Cover the left end of a gantry beam, where a folded bellows pack is stored. Heights are from the floor, widths from the hood's middle, depths inward from its outer face.

Behind that face lies an end plate, ±220 mm wide and 948 to 1,211 mm high, with M6 threads at ±100 mm, height 1,100 mm, for you. Other parts are clamped through your part: a bracket with M6 screws at ±25 mm, height 1,075 mm, and an arm with four at ±195 mm, heights 960 and 990 mm. The pack lies between -155 and 175 mm and is 1,210 mm high. The pedestal's cover ends below you at 945 mm and is about 259 mm deep. In an overrun the carriage's wing, 960 to 1,225 mm high and between -175 and 130 mm, comes in to a depth of 180 mm. The spark shield on it, 970 to 1,170 mm high and between -173 and -167 mm, comes in further, to 84 mm. Dust and sparks. Forty a year.

The wing settles the shape. It stands taller than the pack, so a roof over the full depth would be struck in an overrun. The hood is therefore an outer face with two deep cheeks and a short roof.

I fold it from 2 mm DC01, laser-cut and powder coated. The face is 510 mm wide and runs from 945 to 1,217 mm, leaving 5 mm over the pack. The roof is 85 mm deep, 95 mm short of the wing. The spark shield just reaches under it, 45 mm lower. The cheeks reach 257 mm inward, about as far as the pedestal's cover, and pass outside both pack and wing. Their upper edges slope down to 1,120 mm at the inner end.

Eight 6.6 mm holes take M6 screws: two hold the hood, two belong to the bracket and four to the arm. Both of those press the sheet flat against the end plate, so their loads do not bend it.

The model, in FreeCAD:

```python
"""Left end hood."""

import FreeCAD as App
import Part
from FreeCAD import Vector
import math

UP = Vector(0, 0, 1)
LEFT = Vector(-1, 0, 0)
RIGHT = Vector(1, 0, 0)
BOTH = (-1, 1)
SHEET = 2  # all covers; their inside bend radius is the same
CLEAR = {3: 3.4, 4: 4.5, 5: 5.5, 6: 6.6, 8: 9, 10: 11, 12: 13.5, 16: 17.5}
END_HOOD_L = 510
END_HOOD_Z = (945, 1217)
END_HOOD_REACH, END_HOOD_TOP, END_HOOD_EAR, END_HOOD_SCREWS = 257, 85, 1120, (200, 1100)
ARM_Z = 975
ARM_SCREWS = (390, 30)
CHAIN_BRACKET_SCREWS = (50, 1075)


def grid(dx, dy, nx=2, ny=2, at=(0, 0)):
    return [(at[0] + (i - (nx - 1) / 2) * dx, at[1] + (j - (ny - 1) / 2) * dy) for i in range(nx) for j in range(ny)]


def at_x(x, points):
    return [Vector(x, y, z) for y, z in points]


def holes(shape, d, depth, way, points):
    """Holes into the face that looks along way."""
    return shape.cut([Part.makeCylinder(d / 2, depth, p, way * -1) for p in points])


def flange(middle, length, out, way, height):
    """A flange folded toward way on the edge that looks out; middle is that edge's middle, on the sheet's outer face."""
    along = out.cross(way)
    start = middle - along * (length / 2)

    def point(a, b):
        return start + out * a + way * b

    def bend(r):
        c = r * math.sqrt(0.5)
        return Part.Arc(point(0, 2 * SHEET - r), point(c, 2 * SHEET - c), point(r, 2 * SHEET)).toShape()

    section = Part.Wire([
        bend(2 * SHEET),
        Part.makeLine(point(2 * SHEET, 2 * SHEET), point(2 * SHEET, height)),
        Part.makeLine(point(2 * SHEET, height), point(SHEET, height)),
        Part.makeLine(point(SHEET, height), point(SHEET, 2 * SHEET)),
        bend(SHEET),
        Part.makeLine(point(0, SHEET), point(0, 0)),
    ])
    return Part.Face(section).extrude(along * length)


FOLD = 2 * SHEET  # what a square fold takes off a flat
END_HOOD_HOLES = grid(END_HOOD_SCREWS[0], 0, 2, 1, (0, END_HOOD_SCREWS[1]))
CHAIN_BRACKET_HOLES = grid(CHAIN_BRACKET_SCREWS[0], 0, 2, 1, (0, CHAIN_BRACKET_SCREWS[1]))


def make_right_end_hood():
    low, top = END_HOOD_Z
    width = END_HOOD_L - 2 * FOLD
    hood = Part.makeBox(SHEET, width, top - FOLD - low, Vector(-SHEET, -width / 2, low))
    sides = [
        flange(Vector(0, s * width / 2, (low + top - FOLD) / 2), top - FOLD - low, Vector(0, s, 0), LEFT, END_HOOD_REACH)
        for s in BOTH
    ]
    hood = hood.multiFuse(sides).removeSplitter()
    corners = [(-END_HOOD_TOP, top - FOLD), (-END_HOOD_REACH, top - FOLD), (-END_HOOD_REACH, END_HOOD_EAR)]
    outline = Part.makePolygon([Vector(x, -END_HOOD_L, z) for x, z in corners + corners[:1]])
    hood = hood.cut(Part.Face(outline).extrude(Vector(0, 2 * END_HOOD_L, 0)))
    hood = hood.fuse(flange(Vector(0, 0, top - FOLD), width, UP, LEFT, END_HOOD_TOP)).removeSplitter()
    return holes(hood, CLEAR[6], SHEET, RIGHT, at_x(0, END_HOOD_HOLES + grid(*ARM_SCREWS, at=(0, ARM_Z))))


hood = make_right_end_hood()
hood = holes(hood, CLEAR[6], SHEET, RIGHT, at_x(0, CHAIN_BRACKET_HOLES))

result = hood.removeSplitter()
Part.show(result)
```
